- Identifies an industrial robot for the life of the machine: maker, type and serial number, readable from half a metre.
- It sits on a flat, upright flank of an anodised aluminium bracket.
- Datum: the centre of the four M2 threads in that flank, which lie at ±15 mm along it and ±5 mm in height. The threads are 4.5 mm deep.
- The flank stays flat for 18.8 mm toward its front end, 30 mm toward the back, and 19 mm up and down.
- No load but wiping with oily cloths. Hands pass close by, so no sharp corners.
- 120 a year.

Brass doesn't rust under oily cloths and is soft enough to engrave with each serial number. I cut it by laser from 0.76 mm sheet, which needs no tool at 120 a year, and tumble it to take off the sharp edges.

The plate is 36 x 17 mm with 2 mm corners. At the front it ends 0.8 mm before the flank begins to curve, so it lies flat all over. The four holes are 2.4 mm, which gives the M2 screws some play against the threads. Between their 3.8 mm heads, 26 mm of width stays free for text over the plate's full height.

An M2 x 4 screw has 3.2 mm left for the thread below the plate, so it doesn't reach the bottom.

The part in OpenSCAD (millimetres):

```openscad
// Nameplate.

$fn = 96;

CLEAR_2 = 2.4;
NAMEPLATE = [36, 17, 0.76];
NAMEPLATE_HOLES = [for (u = [-1, 1], v = [-1, 1]) [u * 15, v * 5]];
CORNER_RADIUS = 2;
eps = 0.01;

module rounded(length, width, radius) {
    offset(r = radius)
        square([length - 2 * radius, width - 2 * radius], center = true);
}

module bored(points, d, depth) {
    for (p = points)
        translate([p[0], p[1], -eps])
            cylinder(d = d, h = depth + 2 * eps);
}

difference() {
    linear_extrude(NAMEPLATE[2])
        rounded(NAMEPLATE[0], NAMEPLATE[1], CORNER_RADIUS);
    bored(NAMEPLATE_HOLES, CLEAR_2, NAMEPLATE[2]);
}
```
